Design the link between a robot's shoulder (J2) and elbow (J3), parallel axes 630 mm apart. Datum: J2 in the robot's middle plane; X toward J3, Y to the rear, Z outward along the axes.

- J2's reducer output ends at Z = 112: 128 mm pilot, six M14 on 90, grease behind it.
- J3's ends at Z = 85: 100 mm pilot, six M10 on 70, grease too.
- The shoulder drum turns below Z = 106, the elbow drum, 83 mm in radius, below Z = 70. J3's reducer case, 122 mm across, stands out of its drum to Z = 79.
- Each drum has a 3 mm hole in its rim, and the link needs one to line up with it where the joint reads zero: 75° from X toward the rear at J2, 107° from X toward the front at J3.
- Peaks: 1,030 Nm at J2, 412 Nm at J3. Forearm and load, 37 kg, hang in the plane Z = 0.
- Buffers on the turret, at Z = 140, stop the link by its edges. Buffers on the elbow, at Z = 70 and 95 mm from J3, need something to strike, 40° to the front of the line back to J2.
- Conduit saddles, each with two M6 54 mm apart, sit at (135, 0, 193) and (328, -40, 186).
- 300 a year.

The load hangs about 140 mm beside this link, so it twists as well as bends: 37 x 9.81 x 0.14 = 51 Nm. A closed hollow section resists that best, and a sand casting round one core gives it. Ductile iron gives the stiffness.

The walls are 7 mm. At its waist the section is about 118 x 76 mm, some 70 cm³ in bending with the corners rounded, so even J2's full peak makes only 15 MPa. The hubs have radii of 106 and 75 mm, and arcs tangent to both form the edges. The link is cranked 4° inward, or 44 mm between the axes: J3's face lies 27 mm closer to the middle plane than J2's, and the shallower elbow hub brings the link's middle in by 17 mm more.

It is cast flat. Openings in the outer face let a driver reach the output screws. Each hub has a milled pilot and two O-ring grooves, one outside the bolt circle and one inside it, which keep the screw holes free of grease. A cast nose reaches over the elbow drum to Z = 59 for the elbow's buffers, and two raised pads carry the saddles.

The part in CadQuery (millimetres):

```python
"""Lower arm."""

import math
import cadquery as cq


def up(z, x=0, y=0):
    return cq.Plane((x, y, z), (1, 0, 0), (0, 0, 1))


def down(z, x=0, y=0):
    return cq.Plane((x, y, z), (1, 0, 0), (0, 0, -1))


def polar(radius, angle):
    return radius * math.cos(math.radians(angle)), radius * math.sin(math.radians(angle))


def ring(circle, count, start=0):
    return [polar(circle / 2, start + 360 * k / count) for k in range(count)]


def grid(u, v):
    return [(-u, -v), (u, -v), (u, v), (-u, v)]


def tan(angle):
    return math.tan(math.radians(angle))


CENTRE = [(0, 0)]
CLEAR = {3: 3.4, 4: 4.5, 5: 5.5, 6: 6.6, 8: 9, 10: 11, 12: 13.5, 14: 15.5}
HEAD = {3: (5.5, 2.5), 4: (7, 3), 5: (8.5, 4), 6: (10, 5), 8: (13, 6), 10: (16, 8), 12: (18, 10), 14: (21, 12)}  # ISO 4762: head, key
STOCK = 2.5  # machining stock on the castings
DRAFT = 1.5
LEAD = 0.8  # lead-in chamfer of bores
CORD, GROOVE = 2, (2.7, 1.55)  # O-rings and their grooves: 22% squeeze, 75% fill
MILLED = 0.08


def radial(frame, radius, angle):
    """An upright face at a radius of a frame, which looks along an angle."""
    spot = frame.toWorldCoords(polar(radius, angle))
    outward = frame.toWorldCoords(polar(1, angle)) - frame.origin
    return cq.Plane(spot.toTuple(), (0, 0, 1), outward.toTuple())


ARM_LENGTH = 630
LARGE_REDUCER = dict(pilot=160, length=54, out=128, out_circle=90, out_screw=14, o_ring=112)  # size 40E
ELBOW_REDUCER = dict(pilot=124, length=47, out=100, out_circle=70, out_screw=10, o_ring=88)  # size 20E
OUTPUT_SCREWS = 6
INNER_O_RING = 50  # it lies inside the bolt circle of each output, and keeps the grease from the screws' holes
CLAMP_SCREWS = 27
DRAIN_SCREW = (8, 10)


def output_spots(reducer):
    return ring(reducer["out_circle"], OUTPUT_SCREWS)


J2_SEAT, SHOULDER_END = 58, 106
J2_MARK_ANGLE = 165
ARM_HUBS, ARM_BOW, ARM_WAIST = (106, 75), 4200, 640  # hub radii, and the radii of the front and rear edges
ARM_INNER = [(-112, 125), (712, 79.5)]
ARM_OUTER = [(-112, 186), (325, 180), (712, 120)]
ARM_MIDDLE, ARM_CRANK, ARM_EDGE, ARM_WALL, HUB_DRAFT = 153, 4, 12, 7, 7
SHOULDER_PAD, SHOULDER_PAD_R, SHOULDER_PAD_TOP = SHOULDER_END + 2, 99, [(108, 50), (126, -58)]
J3_SEAT, ELBOW_END = 38, 70
ELBOW_PAD, ELBOW_PAD_R = ELBOW_END + 2, 70
SHOULDER_HUB = dict(x=0, reducer=LARGE_REDUCER, pad=SHOULDER_PAD, output=J2_SEAT + LARGE_REDUCER["length"],
                    floor=132, opening=120, cap_seat=184, cap=150)
ELBOW_HUB = dict(x=ARM_LENGTH, reducer=ELBOW_REDUCER, pad=ELBOW_PAD, output=J3_SEAT + ELBOW_REDUCER["length"],
                 floor=101, opening=94, cap_seat=122, cap=120)
HUB_RELIEF = (42, 6)
CLAMP_PADS = [(135, 0, 193), (328, -40, 186)]  # on the far side
NOSE_R, NOSE_AHEAD, NOSE, NOSE_TIP = 95, 40, (7, 11), 59  # the arm's stop nose reaches over the elbow's drum, this many degrees ahead of the arm's line
J3_MARK_ANGLE = -17


def rounded(half, radius):
    return cq.Sketch().rect(2 * half[0], 2 * half[1]).vertices().fillet(radius).reset()


def spin(profile, at):
    """Revolves a profile of (radius, height) points about the normal of at."""
    upright = cq.Plane(at.origin, at.xDir, -at.yDir)
    return cq.Workplane(upright).polyline(profile).close().revolve(360, (0, 0, 0), (0, 1, 0))


def tapered(wire, height, taper, at):
    """A prism on a wire in the plane at, which narrows towards its far end and keeps sharp corners."""
    end = wire.offset2D(-abs(height) * tan(taper), "intersection")[0].moved(cq.Location((0, 0, height)))
    return cq.Workplane(obj=cq.Solid.makeLoft([wire, end], True).moved(cq.Location(at)))


def bore(face, d, depth, lead=0):
    """A machined bore below its face, with a lead-in chamfer."""
    r = d / 2
    mouth = [(r, -lead), (r + lead, 0)] if lead else [(r, 0)]
    return spin([(0, -depth), (r, -depth), *mouth, (0, 0)], face)


def drill(face, spots, d, depth, above=0.5):
    """Holes below a face, which also clear the space above it."""
    return cq.Workplane(face).workplane(offset=above).pushPoints(spots).circle(d / 2).extrude(-(depth + above))


def groove(face, d):
    """A groove in a flat face, for an O-ring of the bore d."""
    middle, (width, depth) = (d + CORD) / 2, GROOVE
    return spin([(middle + u, v - depth / 2) for u, v in grid(width / 2, depth / 2)], face)


def zero_mark(face):
    """One of the two reamed holes, one each side of a joint, that line up where its axis reads zero."""
    return drill(face, CENTRE, 3, 4).union(drill(face, CENTRE, 2.8, 5))


def cap_spots(hub):
    return ring(hub["cap"] - 13, 4, 45)


def hub_features(hub):
    r, x, output, floor, cap_seat = (hub[k] for k in ("reducer", "x", "output", "floor", "cap_seat"))
    return [
        bore(down(output - 4, x), r["out"] + MILLED, 4, LEAD),
        groove(down(output, x), r["o_ring"]),
        groove(down(output, x), INNER_O_RING),
        drill(up(floor + STOCK, x), output_spots(r), HEAD[r["out_screw"]][0] + 2, STOCK, above=6),
        drill(up(floor, x), output_spots(r), CLEAR[r["out_screw"]], floor - output + 1),
        bore(up(cap_seat + 30, x), hub["cap"] + 2, 30),
        drill(up(cap_seat, x), cap_spots(hub), 5, 14 + 1),
        # These hold the arm on the mill, and are then the grease outlets
        drill(up(floor + STOCK, x), ring(22, 3), DRAIN_SCREW[0], floor + STOCK - output - HUB_RELIEF[1] + 1),
    ]


ARM_PARTING = cq.Plane((0, 0, ARM_MIDDLE), (1, 0, -tan(ARM_CRANK)), (tan(ARM_CRANK), 0, 1))


def arm_outline(wall):
    """Side outline in the parting: two hubs, a bowed front edge and a hollow rear edge, all tangent."""
    span = ARM_LENGTH * math.hypot(1, tan(ARM_CRANK))
    ends = []
    for radius, way in ((ARM_BOW, -1), (ARM_WAIST, 1)):
        a, b = (radius + way * r for r in ARM_HUBS)
        x = (a * a - b * b + span * span) / (2 * span)
        centre = cq.Vector(x, math.sqrt(a * a - x * x), 0)
        ends.append([centre + (cq.Vector(p, 0, 0) - centre).normalized() * (radius + way * wall) for p in (0, span / 2, span)])
    front, rear = ends
    return (
        cq.Workplane("XY")
        .moveTo(front[0].x, front[0].y)
        .threePointArc(front[1], front[2])
        .threePointArc((span + ARM_HUBS[1] - wall, 0), rear[2])
        .threePointArc(rear[1], rear[0])
        .threePointArc((wall - ARM_HUBS[0], 0), front[0])
        .close()
        .val()
    )


def arm_beam(wall, edge):
    # The beam narrows both ways from its outline, which lies in the parting
    outline = arm_outline(wall)
    beam = tapered(outline, 55, DRAFT, ARM_PARTING).union(tapered(outline, -50, DRAFT, ARM_PARTING))
    inner = [(x, z + wall) for x, z in ARM_INNER]
    outer = [(x, z - wall) for x, z in ARM_OUTER]
    side = (
        cq.Workplane("XZ")
        .moveTo(*inner[0])
        .lineTo(*inner[1])
        .lineTo(*outer[2])
        .threePointArc(outer[1], outer[0])
        .close()
        .extrude(2 * ARM_HUBS[0], both=True)
    )
    return beam.intersect(side).faces().filter(lambda f: abs(f.normalAt().z) > 0.7).edges().fillet(edge)


def arm_outside():
    casting = arm_beam(0, ARM_EDGE)
    # flat-topped pad that faces the shoulder drum
    pad = (
        cq.Sketch()
        .circle(SHOULDER_PAD_R)
        .polygon([(0, -80), (74, -66), *SHOULDER_PAD_TOP[::-1], (66, 60), (0, 80), (0, -80)])
        .clean()
    )
    casting = casting.union(tapered(pad.faces().val().outerWire(), 30, -HUB_DRAFT, up(SHOULDER_PAD - STOCK)))
    casting = casting.union(spin([(0, ELBOW_PAD - STOCK), (ELBOW_PAD_R, ELBOW_PAD - STOCK), (ELBOW_PAD_R + 26 * tan(HUB_DRAFT), ELBOW_PAD + 23.5), (0, ELBOW_PAD + 23.5)], up(0, ARM_LENGTH)))
    for hub in (SHOULDER_HUB, ELBOW_HUB):
        r, top = HUB_RELIEF[0] / 2, hub["output"] + HUB_RELIEF[1]
        casting = casting.cut(spin([(0, top), (r - 5, top), (r - 3, top - 2), (r + 2, top - 26), (0, top - 26)], up(0, hub["x"])))
    for x, y, z in CLAMP_PADS:
        clamp = cq.Workplane(up(z - 16, x, y)).placeSketch(rounded((14, CLAMP_SCREWS + 11), 8))
        casting = casting.union(clamp.extrude(16 + STOCK, taper=HUB_DRAFT))
    x, y = polar(NOSE_R, 180 + NOSE_AHEAD)
    at = cq.Plane((ARM_LENGTH + x, y, NOSE_TIP), (x, y, 0), (0, 0, 1))
    nose = rounded(NOSE, 4).faces().val().outerWire()
    return casting.union(tapered(nose, ELBOW_PAD + 22 - NOSE_TIP, -HUB_DRAFT, at))


def arm_rooms():
    room = arm_beam(ARM_WALL, ARM_EDGE - ARM_WALL)
    for hub in (SHOULDER_HUB, ELBOW_HUB):
        pad, seat, cap = hub["pad"], hub["cap_seat"], hub["cap"]
        inside = hub["floor"] + STOCK
        axis, floor, rim, mouth = up(0, hub["x"]), hub["reducer"]["out"] / 2, cap / 2 + 8, hub["opening"] / 2
        room = room.cut(spin([(0, pad), (floor + 14, pad), (floor - 2, inside), (0, inside)], axis))
        room = room.cut(spin([(0, seat - 12), (rim - 6, seat - 12), (rim + 2, seat), (rim + 2, seat + 40), (0, seat + 40)], axis))
        top = seat + 55
        room = room.union(spin([(0, seat - 14), (mouth + 1, seat - 14), (mouth, seat + STOCK), (cap / 2 - 1, seat + STOCK), (cap / 2 - 8, top), (0, top)], axis))
    return room


arm = arm_outside().cut(arm_rooms())

# Take the stock off above the pads
arm = arm.cut(cq.Workplane(down(SHOULDER_PAD)).circle(300 / 2).extrude(4))
arm = arm.cut(cq.Workplane(down(ELBOW_PAD, ARM_LENGTH)).circle(ELBOW_PAD_R + 5).extrude(8))
for x, y, z in CLAMP_PADS:
    arm = arm.cut(cq.Workplane(up(z, x, y)).rect(32, 2 * CLAMP_SCREWS + 26).extrude(8))

arm = arm.cut(bore(down(ELBOW_PAD, ARM_LENGTH), ELBOW_REDUCER["pilot"] + 3, ELBOW_HUB["output"] - 4 - ELBOW_PAD))
for feature in hub_features(SHOULDER_HUB) + hub_features(ELBOW_HUB):
    arm = arm.cut(feature)
for x, y, z in CLAMP_PADS:
    arm = arm.cut(drill(up(z, x, y), ring(2 * CLAMP_SCREWS, 2, 90), 6, 18 + 1))
for x, pad, radius, angle in ((0, SHOULDER_PAD, SHOULDER_PAD_R, J2_MARK_ANGLE), (ARM_LENGTH, ELBOW_PAD, ELBOW_PAD_R, J3_MARK_ANGLE)):
    arm = arm.cut(zero_mark(radial(up(pad + 4, x), radius + 1, angle - 90)))

result = arm
```
